Floor and end walls of a tracked robot's hull, twelve a year, carrying four 6.7 kg batteries and 3.6 kN from a linear actuator, in rain. From the ground under the turret axis (x forward, z up, mm), 10 mm side plates stand at y=±118 from x=-290 to 104, up to z=398, with notches 40.4 long at x=-160 and 30 up to z=78; on the floor stand M5 posts (x=-255, -115, -60, 58; y=±29.5) and M8 gussets (x=-256, -146; y=±14.8). The front wall takes a 44 mm rod boot at z=213 (four M3 on 55), M8 screws (y=±84; z=275, 320, 365), M6 (z=372, 390) and M12 glands (y=±29, z=140; y=-34, z=345); the rear wall takes M32 vents (z=205, 377), M20 glands (z=310, 340) and M12 glands (y=±26, z=325; y=±24, z=283; y=0, z=275).

Rain and the actuator's thrust both argue for few joints. One 6 mm sheet forms the floor and both walls, so the only seams are those to the side plates. Three separate plates would add two welds across the hull, at the corners where water stands.

5052-H32 folds without cracking and welds well. The inside radius is 9 mm, one and a half times the thickness. The laser cuts the outline, the rod's opening and the vents. The many small holes are drilled in a jig after folding, so that the spread of the bends doesn't shift them.

Two 40 mm tabs a side reach through the notches to the plates' outer faces, and line everything up before welding, with 0.2 mm at each end. The posts' M5 screws are countersunk from below, 2.9 mm deep in the 6 mm, so nothing hangs under the floor there to catch on a step.

The model, in FreeCAD:

```python
"""Hull floor. x and y as in the brief; z = 0 is the floor's underside, 72 above the ground."""

import FreeCAD as App
import Part
from FreeCAD import Vector
from math import cos, radians, sin


def polar(radius, angle, centre=(0, 0)):
    return centre[0] + radius * cos(radians(angle)), centre[1] + radius * sin(radians(angle))


def circle_of(d, count, first=0, centre=(0, 0)):
    return [polar(d / 2, first + 360 * k / count, centre) for k in range(count)]


def grid(xs, ys):
    return [(x, y) for x in xs for y in ys]


def shifted(points, by):
    return [(p[0] + by[0], p[1] + by[1], *p[2:]) for p in points]


def on(z, points):
    return [(x, y, z) for x, y in points]


CLEARANCE = {3: 3.4, 4: 4.5, 5: 5.5, 6: 6.6, 8: 9}
HULL_REAR, HULL_FRONT, HULL_BOTTOM, HULL_TOP = -290, 104, 72, 398
HULL_INSIDE, SIDE_T, FLOOR_T, BEND_R = 118, 10, 6, 9
HULL_SIDE = HULL_INSIDE + SIDE_T
FLOOR_TABS, TAB_L = (-160, 30), 40
RADIO_GLAND, ACTUATOR_GLAND, CAMERA_GLAND, MOTOR_GLAND_Z = (26, 325), (24, 283), (0, 275), (310, 340)  # y, z in the rear wall
REAR_GLANDS = [(s * y, z) for y, z in (RADIO_GLAND, ACTUATOR_GLAND) for s in (-1, 1)] + [CAMERA_GLAND]
VENT_Z, VENT_HOLE = (205, 377), 32.6  # inlet and outlet for the gas of charging, 6 cm2 each as EN 62485-2 asks
FLIPPER_GLAND, FRONT_CAMERA_GLAND = (29, 140), (-34, 345)  # y, z; the first lies behind the flippers' pivot, so that they hardly draw on their leads
FRONT_GLANDS = [(s * FLIPPER_GLAND[0], FLIPPER_GLAND[1]) for s in (-1, 1)] + [FRONT_CAMERA_GLAND]
ROD_Z, ROD_HOLE, BOOT_SCREWS = 213, 44, circle_of(55, 4, 45)
BRACKET_SCREW_Z = (372, 390)
POSTS = grid((-255, -115, -60, 58), (-29.5, 29.5))
CLEVIS_GAP = 7.3
CLEVIS_T = 15
CLEVIS_FEET = (-256, -146)
CLEVIS_SCREWS = grid(CLEVIS_FEET, (-CLEVIS_GAP - CLEVIS_T / 2, CLEVIS_GAP + CLEVIS_T / 2))
HINGE_SCREWS = [(84, 275), (84, 320), (84, 365)]
UP = Vector(0, 0, 1)
FORE = Vector(1, 0, 0)
AFT = Vector(-1, 0, 0)


def drill(piece, points, d, depth, way):
    return piece.cut([Part.makeCylinder(d / 2, depth, Vector(*p), way) for p in points])


def countersink(piece, points, m, depth, way):
    """For ISO 10642 heads, flush with the face."""
    across = 2.24 * m
    sink = (across - CLEARANCE[m]) / 2
    tools = []
    for p in points:
        start = Vector(*p)
        head = Part.makeCone(across / 2, CLEARANCE[m] / 2, sink, start, way)
        shank = Part.makeCylinder(CLEARANCE[m] / 2, depth - sink, start + way * sink, way)
        tools.append(head.fuse(shank))
    return piece.cut(tools)


def rounded_block(inset, r):
    """A block between the walls' outsides, less the inset, with its front and rear bottom edges rounded."""
    block = Part.makeBox(HULL_FRONT - HULL_REAR - 2 * inset, 2 * HULL_INSIDE, HULL_TOP - HULL_BOTTOM - inset,
                         Vector(HULL_REAR + inset, -HULL_INSIDE, inset))
    edges = [e for e in block.Edges
             if abs(e.CenterOfMass.z - inset) < 1e-3 and abs(e.CenterOfMass.y) < 1e-3]
    return block.makeFillet(r, edges)


def make_hull_floor():
    front = lambda points: [(HULL_FRONT, y, z - HULL_BOTTOM) for y, z in points]
    rear = lambda points: [(HULL_REAR, y, z - HULL_BOTTOM) for y, z in points]

    # bent sheet: floor, front wall and rear wall
    p = rounded_block(0, BEND_R + FLOOR_T).cut(rounded_block(FLOOR_T, BEND_R))
    tabs = [Part.makeBox(TAB_L, 2 * HULL_SIDE, FLOOR_T, Vector(x - TAB_L / 2, -HULL_SIDE, 0)) for x in FLOOR_TABS]
    p = p.multiFuse(tabs).removeSplitter()

    p = drill(p, front([(0, ROD_Z)]), ROD_HOLE, FLOOR_T, AFT)
    p = drill(p, rear(grid((0,), VENT_Z)), VENT_HOLE, FLOOR_T, FORE)
    p = countersink(p, on(0, POSTS), 5, FLOOR_T, UP)
    p = drill(p, on(0, CLEVIS_SCREWS), CLEARANCE[8], FLOOR_T, UP)
    p = drill(p, front(shifted(BOOT_SCREWS, (0, ROD_Z))), CLEARANCE[3], FLOOR_T, AFT)
    p = drill(p, front([(s * y, z) for s in (-1, 1) for y, z in HINGE_SCREWS]), CLEARANCE[8], FLOOR_T, AFT)
    p = drill(p, front(grid((0,), BRACKET_SCREW_Z)), CLEARANCE[6], FLOOR_T, AFT)
    p = drill(p, front(FRONT_GLANDS), 12, FLOOR_T, AFT)
    p = drill(p, rear(REAR_GLANDS), 12, FLOOR_T, FORE)
    p = drill(p, rear(grid((0,), MOTOR_GLAND_Z)), 20, FLOOR_T, FORE)
    return p.removeSplitter()


result = make_hull_floor()
Part.show(result)
```
